An actuator's push rod slides outdoors through a 20.12 mm plastic guide and a rubber wiper, and carries 900 N in push and pull. Its rear end seats on the shoulder of a plastic nut with an M18 x 1 male thread, 13 mm long; 231 mm ahead of that shoulder lies the shoulder of an end fitting with an M18 x 1 spigot, 10 mm long, which is lined up by turning it back up to half a turn, and has an 18.1 mm land and an O-ring of 1.5 mm cord in a 15.9 mm groove, 0.8 to 3 mm from its shoulder. A 12 mm screw with a 16.6 mm guide ring on its tip must pass inside; we build 50,000 a year.

The screw's guide ring sets the inside and the guide sets the outside, so the rod is a tube, 20 mm across with a 17 mm bore. Drawn stainless steel 304 resists weather and can be polished for the wiper.

Each end has an 18.2 mm mouth, 3 mm deep, then M18 x 1 thread to 16 mm. At the front, the mouth seals on the O-ring: its 1.5 mm cord sits in a gap of 1.15 mm. Both ends are cut alike, so the rod can't be fitted the wrong way round.

In push, the mouth's 54 mm² see 17 MPa, and the end face's 26 mm² press on the plastic nut with up to 34 MPa.

The rod is 230.75 mm long. That leaves 0.25 mm at the front shoulder, the middle of the half turn in which the fitting is lined up. Small edge breaks of 0.2 mm protect the wiper. For the O-ring they fall short: it stands 18.9 mm across in its groove and they open the mouth to only 18.6 mm, so the ring would meet a sharp corner at the end face, 0.15 mm deep on each side, and could be nicked as the fitting is turned in. That corner therefore has a smooth radius of 0.1 mm, at both ends. The round cord lands on this radius, not on the flat of the end face, and slides in; the ring goes in greased.

The part in CadQuery (millimetres):

```python
"""Rod."""

import cadquery as cq

ROD_D, ROD_END_Z = 20, 294
ROD_BORE, ROD_THREAD, ROD_PITCH, ROD_THREAD_L, ROD_MOUTH_D, ROD_MOUTH_L = 17, 18, 1, 16, 18.2, 3  # M18 x 1
EYE_GAP = ROD_PITCH / 4  # the middle of the half turn within which the end fitting is lined up
EDGE = 0.4
ROD_EDGE = 0.2
MOUTH_R = 0.1  # rounds the corner over which the O-ring slides in
NUT_Z = 53
FIN_L = 10
ROD_Z = NUT_Z + FIN_L
ROD_L = ROD_END_Z - EYE_GAP - ROD_Z


def profile(*points):
    """The half section (radius, z) of a round piece."""
    return cq.Workplane("XZ").polyline(points).close()


r, mouth, tapped, bore = ROD_D / 2, ROD_MOUTH_D / 2, ROD_THREAD / 2, ROD_BORE / 2
end = [(bore, ROD_THREAD_L), (tapped, ROD_THREAD_L), (tapped, ROD_MOUTH_L), (mouth, ROD_MOUTH_L), (mouth, EDGE), (mouth + ROD_EDGE, 0), (r - ROD_EDGE, 0), (r, ROD_EDGE)]
rod = (
    profile(*end, *[(x, ROD_L - z) for x, z in end[::-1]])
    .revolve(360, (0, 0, 0), (0, 1, 0))
    .edges("%CIRCLE")
    .filter(lambda e: abs(e.radius() - mouth - ROD_EDGE) < 0.01)
    .fillet(MOUTH_R)
)

result = rod
```
